- Pilot air behind this part shifts the spool of an air valve by 3 mm.
- Measured along the axis from the stop that its rear face rests on:
  - a 10 mm aluminium bore runs to a shoulder at 7.4 mm, which ends the stroke
  - an 8.5 mm passage follows, narrowing to 6.5 mm at 13 mm; air must pass along it to an exhaust port
  - the spool's end, 3.7 mm across, waits at 20 mm; spring and air keep it pressed against this part
- Lip seal: 10 mm bore, 7 mm root, 2 mm long.
- Air: 2 to 7 bar, unoiled. At the 10 bar test 78.5 mm² × 1.0 MPa = 78.5 N.
- For hand operation a 2.5 mm pin pushes the middle of the rear face, with an estimated 13.7 + 3.0 + 8 = 25 N.
- 140,000 a year.

A disc and a stem do the job. The disc is 4.4 mm thick, so it meets the shoulder after 7.4 − 4.4 = 3 mm. The stem brings the total to 20 mm, where the spool begins. It only touches the spool, so the two bores needn't be perfectly in line.

Acetal slides on aluminium without oil. It is also strong enough: at the shoulder, the 1 mm land in front of the groove sees at most 78.5 N × 1.08 mm / (π × 7 × 1² / 6 mm³) = 23 MPa in bending. Under the pin it takes 25 N / 4.9 mm² = 5 MPa.

The disc is 9.8 mm across, 0.1 mm clear per side, and leaves the sealing to the lip seal. Its groove is 2.4 mm wide with a 7 mm root. The stem is 5 mm thick, which leaves 0.75 mm all round in the narrow passage for air.

This quantity would pay for a mould, but a mould's parting line would cross the seal's groove and leak. The piston is therefore turned from rod.

The model, in CadQuery:

```python
"""Piston. Pushes the spool with its stem."""

import cadquery as cq

SEAM_X = 83.5
PISTON_BORE = 10
NOSE_BORE = 5
SPOOL_X = 22.5
SPOOL_L = 33.5
CUPS = {"Piston cup": (PISTON_BORE, 7, 2), "Nose cup": (NOSE_BORE, 3, 1.6)}  # lip seals: bore, root and length
PISTON_PLAY, PISTON_T, PISTON_GROOVE, STEM_D = 0.1, 4.4, 2.4, 5
PLUG_T = 3.5
PLUG_STEM = 4
PISTON_X = SEAM_X - PLUG_T - PLUG_STEM
PISTON_L = PISTON_X - SPOOL_X - SPOOL_L

d, land = PISTON_BORE - 2 * PISTON_PLAY, (PISTON_T - PISTON_GROOVE) / 2

result = (
    cq.Workplane("XY")
    .circle(d / 2)
    .extrude(land)
    .faces(">Z")
    .workplane()
    .circle(CUPS["Piston cup"][1] / 2)
    .extrude(PISTON_GROOVE)
    .faces(">Z")
    .workplane()
    .circle(d / 2)
    .extrude(land)
    .faces(">Z")
    .workplane()
    .circle(STEM_D / 2)
    .extrude(PISTON_L - PISTON_T)
)
```
